Sliding outer sleeve of an MPO fibre plug: it locks the adapter's hooks and, pulled back, frees them. Distances run back from the plug's tip, heights from its axis.

- Adapter: opening 12.4 x 7.7 mm. Its hooks lie within 10.8 x 3.1 mm, from 8 to 10.8. It needs a key 2.45 mm wide, top at 3.2, starting at 1.2.
- Plug body: 9.7 x 5 mm up to 12.2, then 9.7 x 5.8 mm. Both faces have a keyway 2.65 mm wide, floor at 2.15, ending at 12.2, and a barb 2.4 mm wide and 0.8 mm high, from 19.1 to a square rear face at 20.7.
- Collar at 25. Side lugs 12.3 mm across and 1.3 mm high, from 22.5 to 25.
- Two return springs, 1.3 mm outside and 0.9 mm inside, 8.3 mm long, press on the lugs 5.6 mm either side of the axis.
- Removable by fingernail and refitted upside down.
- 20,000 a year, indoors.

The sleeve runs from 8.3 to 22.5 mm. Closed, it covers the hooks; moved back 2.5 mm to the collar, its front edge reaches 10.8 mm and they are free. A chamfered mouth helps it ride back over them.

It is moulded in flame-retardant PA6, which bends at the flap. Two slits free a flap 5 mm wide and 9.2 mm long, with a window that stops against the barb. Lifting it 0.6 mm clears the barb, at about 1.2% strain. A relief under its end admits a fingernail. The opposite face has an open slot for the other barb.

The front is 12.3 x 7.6 mm, close to the adapter's opening, so swelling in damp air needs testing. The grip behind widens to 14 mm, with ribs at 14.5 mm. The key runs forward on one face, with a short blank tab on the other. The springs press onto 0.98 mm pegs in wells that also admit the lugs.

CAD program (CadQuery, mm):

```python
"""MPO sleeve."""

from math import radians, tan
import cadquery as cq

SIDES = (-1, 1)
DRAFT = 0.5
PLAY = 0.05
FLOAT = 0.1
SLOPE = tan(radians(DRAFT))
OVERTRAVEL = 0.2
NOSE_W = 9.7
NOSE_LEAD = 0.3
BODY_H = 5.8
NECK_END = 10.8
KEY_W, KEY_TOP, KEY_TIP, KEY_ROOT, KEYWAY_Z = 2.45, 3.2, 1.2, 9.5, 2.15
SLEEVE_W, SLEEVE_H, SLEEVE_R, SLEEVE_Y, SLEEVE_END, SLEEVE_STROKE = 12.3, 7.6, 1.5, 8.3, 22.5, 2.5  # width and height are 0.1 under the adapter's opening
GRIP_W, GRIP_Y, GRIP_RIB, GRIP_RIBS, GRIP_PITCH = 14, 13.3, (14.5, 1), 4, 2.4
DETENT_W = 2.4
DETENT_L = 1.6
DETENT_END = 20.7
FLAP_W = 5
FLAP_SLIT = 0.6
FLAP_LIP = (0.8, 0.35)
HOOK_ROOM = (10.9, 3.2)
WELL_X = 5.6
WELL_Y = 14.2
WELL_D = 1.55
PEG_D = 0.98
PEG_L = 0.6
SLEEVE_BORE = (NOSE_W + 2 * FLOAT, BODY_H + 2 * FLOAT)


def across(y):
    """The section plane at y: z is up, and its normal points toward the cable."""
    return cq.Workplane(cq.Plane(origin=(0, y, 0), xDir=(-1, 0, 0), normal=(0, 1, 0)))


def rounded_block(w, start, length):
    """A length of the sleeve's outside, w wide, from y = start."""
    outline = cq.Sketch().rect(w, SLEEVE_H).vertices().fillet(SLEEVE_R)
    return across(start).placeSketch(outline).extrude(length)


def taper_bore(d, narrow, mouth):
    """A core pin's hole, d across at y = narrow and wider toward y = mouth."""
    return (
        cq.Workplane("XY")
        .polyline([(0, narrow), (d / 2, narrow), (d / 2 + SLOPE * abs(mouth - narrow), mouth), (0, mouth)])
        .close()
        .revolve(360, (0, 0, 0), (0, 1, 0))
    )


def drafted_room(w, h, narrow, mouth):
    """A core's pocket, w by h at y = narrow and wider toward y = mouth."""
    grow = 2 * SLOPE * abs(mouth - narrow)
    return across(mouth).rect(w + grow, h + grow).extrude(narrow - mouth, taper=DRAFT)


def sleeve_nose_room():
    w, h = HOOK_ROOM
    room = (  # its chamfered mouth rides over the adapter's hooks
        across(SLEEVE_Y)
        .rect(w + 2 * NOSE_LEAD, h)
        .workplane(offset=NOSE_LEAD)
        .rect(w, h)
        .workplane(offset=NECK_END - SLEEVE_Y - NOSE_LEAD)
        .rect(w - PLAY, h)
        .loft(ruled=True)
    )
    return room.union(drafted_room(*SLEEVE_BORE, KEY_ROOT, SLEEVE_Y))


def sleeve_rear_room():
    lip, lift = FLAP_LIP
    room = drafted_room(*SLEEVE_BORE, KEY_ROOT, SLEEVE_END)
    room = room.union(drafted_room(2 * WELL_X, WELL_D, WELL_Y, SLEEVE_END))
    for side in SIDES:
        room = room.union(taper_bore(WELL_D - PLAY / 2, WELL_Y, SLEEVE_END).translate((side * WELL_X, 0, 0)))
    nail_room = (  # room for a fingernail under the flap
        cq.Workplane("YZ", origin=(0, SLEEVE_END, SLEEVE_BORE[1] / 2))
        .polyline([(-lip, 0), (0, 0), (0, lift + FLOAT)])
        .close()
        .extrude(FLAP_W / 2, both=True)
    )
    return room.union(nail_room)


window, under = DETENT_END - DETENT_L - SLEEVE_STROKE - OVERTRAVEL, KEYWAY_Z + PLAY

sleeve = rounded_block(SLEEVE_W, SLEEVE_Y, GRIP_Y - SLEEVE_Y)
sleeve = sleeve.union(rounded_block(GRIP_W, GRIP_Y, SLEEVE_END - GRIP_Y))
for k in range(GRIP_RIBS):
    sleeve = sleeve.union(rounded_block(GRIP_RIB[0], SLEEVE_END - GRIP_RIB[1] - k * GRIP_PITCH, GRIP_RIB[1]))

sleeve = sleeve.cut(sleeve_nose_room()).cut(sleeve_rear_room())

for side, end in ((1, DETENT_END), (-1, SLEEVE_END)):  # a window for the upper barb; the lower one runs in an open slot
    sleeve = sleeve.cut(
        cq.Workplane("XY", origin=(0, window, 0))
        .rect(DETENT_W + 2 * FLOAT, end - window, centered=(True, False))
        .extrude(side * SLEEVE_H)
    )

slits = (  # slits free the flap, which is lifted to take the sleeve off
    cq.Workplane("XY")
    .pushPoints([(side * (FLAP_W + FLAP_SLIT) / 2, SLEEVE_END) for side in SIDES])
    .slot2D(2 * (SLEEVE_END - GRIP_Y), FLAP_SLIT, 90)
    .extrude(SLEEVE_H)
)
sleeve = sleeve.cut(slits)

for sides, start, end, taper in ((SIDES, KEY_ROOT, SLEEVE_Y, 0), ([1], SLEEVE_Y, KEY_TIP, DRAFT)):  # a blank tab in each keyway; the upper one runs on as the key
    sleeve = sleeve.union(
        across(start)
        .pushPoints([(0, side * (under + KEY_TOP) / 2) for side in sides])
        .rect(KEY_W, KEY_TOP - under)
        .extrude(end - start, taper=taper)
    )

pegs = (  # pegs, on which the springs' end coils are pressed
    across(WELL_Y)
    .pushPoints([(side * WELL_X, 0) for side in SIDES])
    .circle(PEG_D / 2)
    .extrude(PEG_L)
)
sleeve = sleeve.union(pegs)

result = sleeve
```
